An 8 kg battery, 150 mm wide, is dropped by a gloved hand into a well in a drone's rear deck. On one side, above the well's flange, a guide must catch the pack and lead it in straight. Measured from the pack's centre, the flange runs from the well's flared mouth at 77.5 mm out to 98 mm and is 60 mm long, with M4 threads beneath it at 92 mm out and 22 mm to either side of the middle. From 40 mm above the flange, a hatch edge limits the part to 88 mm out. The pack may lean on the guide's upper end with about 100 N. It lives outdoors in rain and spray; 100 are made a year.

Two upright ribs on a flat foot do the job. The foot is 4 mm thick, runs from 75.4 to 98 mm, so that it covers the flange and overhangs the well's mouth by 2.1 mm, and takes the two screws in 4.5 mm holes. The ribs' inner faces stand 0.4 mm off the pack, close enough to steer it without gripping.

Each rib is 16 mm wide and 45 mm high. Above 37 mm its face slopes back by 2.5 mm, so a pack that arrives slightly off slides in. The ribs are 7 mm thick at the bottom and taper upward, well inside the hatch. With 100 N at 37 mm, the pair sees about 14 MPa just above the foot, low for PA12. The foot works harder: the lean tips it over its outer edge against the screws, and the ribs hand it 3700 N mm over little more than their own 32 mm of width. On 4 mm of thickness that makes up to 43 MPa, and sintered PA12 breaks at 48 MPa or so. As drawn, the foot has next to nothing in hand. It must become 6 mm thick, which brings the 43 MPa down to 19, with the screw heads sunk 2 mm into it so that the same screws still fit. Sintered nylon is tough enough for knocks, slides well against the pack and needs no tool for 100 pieces.

CAD program (OpenSCAD, mm):

```openscad
// Battery guide.

$fn = 96;
eps = 0.01;

BATTERY_W = 150;
LATCH_SCREWS = [[92, -22], [92, 22]];

GUIDE_X = BATTERY_W / 2 + 0.4;

// A block over three ranges, its edges along z rounded.
module pad(u, v, w, r) {
    translate([0, 0, w[0]])
        linear_extrude(w[1] - w[0])
            offset(r = r) offset(delta = -r)
                translate([u[0], v[0]])
                    square([u[1] - u[0], v[1] - v[0]]);
}

module holes(d, spots, lo, hi) {
    for (p = spots)
        translate([p[0], p[1], lo - eps])
            cylinder(d = d, h = hi - lo + 2 * eps);
}

module guide() {
    x = GUIDE_X;
    difference() {
        union() {
            pad([x, 98], [-30, 30], [0, 4], 1);
            for (y = [-30, 14])
                translate([0, y + 16, 0])
                    rotate([90, 0, 0])
                        linear_extrude(16)
                            polygon([[x, 0], [x + 7, 0], [x + 4, 45], [x + 2.5, 45], [x, 37]]);
        }
        holes(4.5, LATCH_SCREWS, 0, 4);
    }
}

guide();
```
